Design the plain bearing for a small drive screw in a prosthetic finger's gear case. It guides the screw sideways and catches it when it is pushed down. There are four in a hand and 1,200 a year.
- It sits in an aluminium web 1.5 mm thick, with a 5.0 mm hole. The web's upper face is the datum, and the floor of a 6.2 mm counterbore.
- A thrust bearing seats on the web's lower face and must find it clear.
- The screw's journal is 3.95 mm in diameter.
- The screw's collar, 5.5 mm in diameter, has its underside 0.75 mm above the datum when a grip pulls the screw up. It should then have about 0.25 mm to fall.
- Loads: up to 180 N down on the collar at the end of its travel, and about 10 N sideways from a gear.
- About 2,000 rpm, in short bursts, with grease.

Aluminium would gall under a steel collar, so the screw needs a bearing face of its own. I turn a flanged bush in phosphor bronze.

The flange is 0.5 mm high, which leaves the collar 0.25 mm to fall. It is 6 mm across, inside the 6.2 mm counterbore. Between the 4 mm bore and the 5.5 mm collar there are 11.2 mm² of contact, so 180 N gives 16 MPa. That lasts only for a moment at the end of the stroke.

The body is 5.02 mm, a light press in the 5.0 mm hole, with a chamfer to start it. The down load pushes the flange onto the web, so the press only has to stop the bush from turning. The body is 1.4 mm long, 0.1 mm less than the web, and can't lift the thrust bearing off its seat. The bore gives the journal 0.05 mm of play before the bush is pressed in. The press closes the thin wall by about 0.013 mm, which leaves about 0.037 mm, and the greased journal still runs free.

The model, in OpenSCAD:

```openscad
// Screw bush.

$fn = 96;

PIN_PRESS = 0.02;  // the body is this much larger than its hole
BEARING_BORE = 4;
SCREW_BUSH_D = 5;
BUSH_FLANGE = 6;
BUSH_FLANGE_HIGH = 0.5;
CASE_WEB = 1.5;

SCREW_BUSH = [
    [SCREW_BUSH_D - 0.4, -CASE_WEB + 0.1],
    [SCREW_BUSH_D + PIN_PRESS, -CASE_WEB + 0.4],
    [SCREW_BUSH_D + PIN_PRESS, 0],
    [BUSH_FLANGE, 0],
    [BUSH_FLANGE, BUSH_FLANGE_HIGH]
];

// Revolves a profile of diameters and heights about z.
module turned(points) {
    rotate_extrude()
        polygon([for (p = points) [p[0] / 2, p[1]]]);
}

turned(concat(SCREW_BUSH, [
    [BEARING_BORE, BUSH_FLANGE_HIGH],
    [BEARING_BORE, SCREW_BUSH[0][1]]
]));
```
